- One of two parallel arms that let a mower's cutting head rise and fall. The same piece must serve as upper and lower arm.
- Datum: fixed pivot axis, middle of the arm; y toward the head.
- Fixed pivot: 10 mm shaft between cheeks 123 mm apart.
- Head pivots: y 120, 10 mm journals from 50 to 61.3 mm each side of the middle.
- The head lies between them. Its flange, 86 mm wide, reaches 56 mm forward of the head pivots, 28 mm above them.
- Swing: ±19.5° from level.
- On the upper arm, two spring coils fill the middle 38 mm of the shaft. Each has a leg near the middle that lies 8 mm off the axis, at 50° to the arm, and presses square to itself with 43 N.
- Load along the arm: 200 N either way.
- Outdoors, wet clippings; 10,000 a year.

Ten thousand a year and two pairs of bearings in one piece point to a moulding. Glass-filled polyamide is stiff and runs on the steel pivots without bushes. Side slides form the bores.

The arm is the same above and below its middle plane, so one mould serves both places. It is an open frame: 17 mm eyes on the outside, 122 mm overall, with the middle left free for the springs in front and the head behind. Bores of 10.3 mm give easy running. Each side has a 4 x 15 mm rib, so 100 N a side adds under 2 MPa of direct stress.

A 3 mm panel with ribs 12 mm high ties the sides together from y 15 to 48. Its front rib stands where the spring legs land. Taken alone, that rib sees about 26 MPa from their vertical push. The panel stops at 48 so that it clears the head's flange by 10 mm at the lowest position.

The model, in CadQuery:

```python
"""Head arm."""

from math import cos, radians, sin
import cadquery as cq

ARM_L = 120
ARM_HALF = 61
ARM_EYE_D = 17
PIVOT_D = 10
SPRING_WIRE = 2
SPRING_R = 7
SPRING_SLOPES = (30, 50)
CASE_BOSS = 50


def sind(angle):
    return sin(radians(angle))


def cosd(angle):
    return cos(radians(angle))


def mirrored(right):
    """A symmetric outline from the corners of its right half."""
    return [*right, *((-x, y) for x, y in right[::-1])]


ARM_RIB = 6
ARM_BARREL = 37
SPRING_BACK = SPRING_R + SPRING_WIRE / 2  # from the axis to where a leg bears


def make_head_arm():
    """Along +y from the fixed pivot; upper and lower arm are alike."""
    eye, bore = ARM_EYE_D / 2, PIVOT_D / 2 + 0.15
    front, rear = (SPRING_BACK + ARM_RIB * cosd(SPRING_SLOPES[1])) / sind(SPRING_SLOPES[1]) - 0.1, 48

    arm = (
        cq.Workplane("XY")
        .polyline(mirrored([
            (39, front + 1),
            (39, 0),
            (ARM_HALF - 2, 0),
            (ARM_HALF - 2, ARM_L),
            (CASE_BOSS + 1, ARM_L),
            (CASE_BOSS + 1, rear + 10),
            (CASE_BOSS - 9, rear - 1),
        ]))
        .close()
        .extrude(1.5)
    )

    ribs = [(0, y, 2 * ARM_HALF - 5, 2.6, ARM_RIB) for y in (front + 1.3, rear - 1.3)]
    ribs += [(x, (front + rear) / 2, 2.4, rear - front - 2, ARM_RIB - 0.5) for x in (-40, -14, 14, 40)]
    ribs += [(side * (ARM_HALF - 2.6), ARM_L / 2, 4, ARM_L, eye - 1) for side in (-1, 1)]
    for x, y, length, width, height in ribs:
        arm = arm.union(
            cq.Workplane("XY", origin=(x, y, 0)).rect(length, width).extrude(height, taper=1)
        )
    arm = arm.mirror("XY", union=True)

    for y, inner in ((0, ARM_BARREL), (ARM_L, CASE_BOSS + 0.3)):
        barrel = (
            cq.Workplane("XY", origin=(0, y, 0))
            .polyline([
                (inner, 0),
                (inner, bore + 0.8),
                (inner + 0.4, eye),
                (ARM_HALF, eye),
                (ARM_HALF, 0),
            ])
            .close()
            .revolve(360, (0, 0, 0), (1, 0, 0))
        )
        pin = cq.Workplane("YZ", origin=(0, y, 0)).circle(bore).extrude(2 * ARM_HALF, both=True)
        arm = arm.union(barrel).union(barrel.mirror("YZ")).cut(pin)
    return arm


result = make_head_arm()
```
